- **Purpose:** screen the rear of an HDMI socket's metal tube and connect the tube to the console's chassis.
- **Datum:** x from the centreline, y back from the mouth, z up from the tube's underside, which is 1.0 mm above the board.
- **Tube:** outer sides at x ±7.4, top at z 5.35, rear end at y 11.2. Each side has an opening at y 5.85 to 6.90, z 1.15 to 2.60. Behind it stand two posts, outer faces at x ±7.4, y 12.04 to 13.30, up to z 3.0, with a 0.12 mm bevel along the outer top edge to lead the shield on; the space between tube and post is free above z 1.7.
- **Plastic core:** rear face at y 11.55. A key 1.9 mm wide stands up on the centreline at y 10.8 to 11.5, to z 5.65.
- **Chassis gasket:** faces rearward at y 4.15, from x ±8.5 outward.
- **Solder feet:** must be visible from above beyond y 12.1.
- **Room:** x ±12.5, z up to 6.5.
- **Fitting:** from above, onto the finished tube and core. It must not lift or rattle, and carries no plug load.
- **Number:** 2,000,000 a year.

With no plug load to carry, 0.3 mm brass C260 is enough. It folds easily in a progressive die and is nickel plated for the gasket contact.

The part is an inverted U whose sides stand 0.3 mm clear of the tube. Each side turns outward into a wing at y 4.15 and reaches x 11.2, giving the gasket 2.7 mm of land.

A lance in each side leaves the die bent only 8°, so it clears the tube by 0.12 mm on the way down. It is then pressed to about 30°, into the opening. Its top edge slopes 0.6 mm over 1.0 mm, which draws the shield down until it is tight.

The rear cover ends at y 11.95 and leaves the feet in view. Its two ears run along the posts, toed in by 7° and formed 3° further. Over about 1.1 mm that gives 0.06 mm of spring, which stops rattle and makes the ground contact. A 2.1 mm window through the rear bend clears the key.

The part in FreeCAD (millimetres):

```python
"""Shield. The lances leave the die sheared free and barely bent, and are pressed on into the shell's catches after fitting."""

from math import copysign, cos, radians, sin, tan
import FreeCAD as App
import Part
from FreeCAD import Vector

MOUTH_W = 14.0
MOUTH_H = 4.55
CORNER_R, SMALL_R = 0.25, 0.15
SLIT = 0.02
SHELL_T, SHELL_L = 0.4, 11.2
LEG_W = 1.45
LEG_YS = (8.25, 11.85)
SKIRT_Z = 0.05
SHIELD_T, SHIELD_W, SHIELD_Y = 0.3, 16.0, 5.5
WING_SPAN, WING_Y, WING_Z, WING_R = 22.4, 4.15, 4.65, 0.4
LANCE_Y, LANCE_L, LANCE_ZS, SLOT_Y = 5.5, 1.3, (1.25, 2.85), 7.1
LANCE_ANGLE, LANCED_ANGLE = 30, 8  # as staked, and as it leaves the die
CAM_L, CAM_H = 1.0, 0.6  # the lance's sloping top finds the catch, and draws the shield down until it is tight
NOTCH_XS, NOTCH_W, NOTCH_D, STUB_D = (3.2, 5.2), 0.7, 0.3, 0.15  # where the carrier is cut off
VENT_XS, KEYWAY_W, KEYWAY_Y = (2.55, 3.7), 2.1, 10.7
COVER_Y, HINGE_X = 11.65, 5.0
COVER_X, COVER_Z, HINGE_Z = 6.3, 4.2, 4.7  # outline of the rear cover
EAR_ZS, EAR_Y, EAR_GAP = (1.85, 2.85), 13.05, 0.09  # the post's corner bears in the ear's bend
EAR_TOE = 7
SHELL_H = MOUTH_H + 2 * SHELL_T
SHIELD_H = SHELL_H + SHIELD_T
WALL_X, SIDE_X = (MOUTH_W + SHELL_T) / 2, (SHIELD_W - SHIELD_T) / 2
TOP_Z = SHIELD_H - SHIELD_T / 2
END_Y = LEG_YS[1] + LEG_W
BACK_Y = COVER_Y + SHIELD_T / 2
EAR_X = WALL_X + SHELL_T / 2 + EAR_GAP - SHIELD_T + 1.5 * SHIELD_T * tan(radians(90 + EAR_TOE) / 2)


def slant(angle):
    return tan(radians(angle))


def box_corners(us, vs, radius=0):
    return [(us[0], vs[0], radius), (us[1], vs[0], radius), (us[1], vs[1], radius), (us[0], vs[1], radius)]


def lance_path(angle):
    return [(SIDE_X, LANCE_Y - SHIELD_T), (SIDE_X, LANCE_Y),
            (SIDE_X - LANCE_L * sin(radians(angle)), LANCE_Y + LANCE_L * cos(radians(angle)))]


HOOD_PATH = [(0, TOP_Z), (SIDE_X, TOP_Z), (SIDE_X, SKIRT_Z)]
WING_PATH = [(SIDE_X, SHIELD_Y), (SIDE_X, WING_Y + SHIELD_T / 2), (WING_SPAN / 2, WING_Y + SHIELD_T / 2)]
COVER_PATH = [(SHELL_L, TOP_Z), (BACK_Y, TOP_Z), (BACK_Y, SKIRT_Z)]
EAR_PATH = [(COVER_X, BACK_Y), (EAR_X, BACK_Y), (EAR_X - (EAR_Y - BACK_Y) * slant(EAR_TOE), EAR_Y)]
CARRIER_NOTCH = [(NOTCH_XS[0] - NOTCH_W / 2, SHIELD_Y, 0), (NOTCH_XS[0], SHIELD_Y + NOTCH_D, SMALL_R),
                 (NOTCH_XS[0] + STUB_D, SHIELD_Y + STUB_D, 0), (NOTCH_XS[1] - STUB_D, SHIELD_Y + STUB_D, 0),
                 (NOTCH_XS[1], SHIELD_Y + NOTCH_D, SMALL_R), (NOTCH_XS[1] + NOTCH_W / 2, SHIELD_Y, 0)]
COVER_EDGE = [(HINGE_X, COVER_Z, CORNER_R), (COVER_X, COVER_Z, CORNER_R), (COVER_X, SKIRT_Z, CORNER_R)]
KEYWAY = box_corners((-KEYWAY_W / 2, KEYWAY_W / 2), (KEYWAY_Y, END_Y), CORNER_R)


def outline(corners):
    """A face from corners (u, v, radius)."""
    points = [Vector(u, v, 0) for u, v, radius in corners]
    bends = []
    for i, point in enumerate(points):
        radius = corners[i][2]
        if not radius:
            bends.append([point])
            continue
        back = (points[i - 1] - point).normalize()
        ahead = (points[(i + 1) % len(points)] - point).normalize()
        half = back.getAngle(ahead) / 2
        middle = point + (back + ahead).normalize() * (radius / sin(half) - radius)
        bends.append([point + back * (radius / tan(half)), middle, point + ahead * (radius / tan(half))])
    edges = []
    for i, bend in enumerate(bends):
        edges.append(Part.makeLine(bends[i - 1][-1], bend[0]))
        if len(bend) == 3:
            edges.append(Part.Arc(*bend).toShape())
    return Part.Face(Part.Wire(edges))


def bent(path, thickness):
    """The section of a sheet that is bent along a middle line."""
    start, bend, end = [Vector(*point, 0) for point in path]
    a, b = (bend - start).normalize(), (end - bend).normalize()
    # Half the thickness, towards the inside of the bend
    half = copysign(thickness / 2, a.cross(b).z)
    first, last = Vector(-a.y, a.x, 0) * half, Vector(-b.y, b.x, 0) * half
    mitre = (first + last) * (1 / (1 + a.dot(b)))
    corners = [(start + first, 0), (bend + mitre, thickness), (end + last, 0),
               (end - last, 0), (bend - mitre, 2 * thickness), (start - first, 0)]
    return outline([(point.x, point.y, radius) for point, radius in corners])


def to_xz(face):
    """Stands a face up, with u along X and v along Z."""
    return face.rotated(Vector(0, 0, 0), Vector(1, 0, 0), 90)


def to_yz(face):
    """Stands a face up, with u along Y and v along Z."""
    return face.rotated(Vector(0, 0, 0), Vector(1, 1, 1), 120)


def fillet(shape, radius, points):
    """Rounds the edges that have their middles at the points."""
    edges = [min(shape.Edges, key=lambda edge: edge.CenterOfMass.distanceToPoint(point)) for point in points]
    return shape.makeFillet(radius, edges)


staked = True

# Half of the roof, and one side wall
shield = (
    to_xz(bent(HOOD_PATH, SHIELD_T))
    .translated(Vector(0, SHIELD_Y, 0))
    .extrude(Vector(0, SHELL_L - SHIELD_Y, 0))
)
shield = fillet(shield, WING_R, [Vector(SIDE_X, SHELL_L, SKIRT_Z)])
notch = outline(CARRIER_NOTCH).translated(Vector(0, 0, SHELL_H)).extrude(Vector(0, 0, SHIELD_T))
shield = shield.cut(notch)

# Wing, for the chassis or its gasket to bear on
wing = (
    bent(WING_PATH, SHIELD_T)
    .translated(Vector(0, 0, SKIRT_Z))
    .extrude(Vector(0, 0, WING_Z - SKIRT_Z))
)
shield = shield.fuse(wing).removeSplitter()
shield = fillet(shield, WING_R, [Vector(*WING_PATH[-1], z) for z in (SKIRT_Z, WING_Z)])
shield = fillet(shield, SMALL_R, [Vector(SIDE_X, SHIELD_Y, WING_Z)])

# Lance, with its sloping top
slot = (
    to_yz(outline(box_corners((LANCE_Y - SMALL_R, SLOT_Y), LANCE_ZS, SMALL_R / 2)))
    .translated(Vector(SIDE_X - SHIELD_T, 0, 0))
    .extrude(Vector(2 * SHIELD_T, 0, 0))
)
angle = LANCE_ANGLE if staked else LANCED_ANGLE
lance = (
    bent(lance_path(angle), SHIELD_T)
    .translated(Vector(0, 0, LANCE_ZS[0] + SLIT))
    .extrude(Vector(0, 0, LANCE_ZS[1] - LANCE_ZS[0] - 2 * SLIT))
)
along = Vector(-sin(radians(angle)), cos(radians(angle)), 0)
across = Vector(cos(radians(angle)), sin(radians(angle)), 0)
tip = Vector(*lance_path(angle)[-1], LANCE_ZS[1] - SLIT) - across * SHIELD_T
slope = Part.Face(
    Part.makePolygon([tip, tip - along * CAM_L, tip - Vector(0, 0, CAM_H), tip])
).extrude(across * (2 * SHIELD_T))
shield = shield.cut(slot).fuse(lance.cut(slope))

# Rear cover, which screens the contacts
cover = to_yz(bent(COVER_PATH, SHIELD_T)).extrude(Vector(COVER_X, 0, 0))
cover_outline = to_xz(
    outline([(0, SHIELD_H, 0), (HINGE_X, SHIELD_H, 0), *COVER_EDGE, (0, SKIRT_Z, 0)])
).extrude(Vector(0, END_Y, 0))
shield = shield.fuse(cover.common(cover_outline))

# Ear, which hooks round the post of the rear leg and pinches it
ear = (
    bent(EAR_PATH, SHIELD_T)
    .translated(Vector(0, 0, EAR_ZS[0]))
    .extrude(Vector(0, 0, EAR_ZS[1] - EAR_ZS[0]))
)
shield = shield.fuse(ear).removeSplitter()
shield = fillet(shield, CORNER_R, [Vector(*EAR_PATH[-1], z) for z in EAR_ZS])

# Windows through the cover's bend
for window in (KEYWAY, box_corners(VENT_XS, (SHELL_L, END_Y), SMALL_R)):
    shield = shield.cut(outline(window).translated(Vector(0, 0, HINGE_Z)).extrude(Vector(0, 0, SHIELD_H)))

result = shield.fuse(shield.mirror(Vector(0, 0, 0), Vector(1, 0, 0))).removeSplitter()
Part.show(result)
```
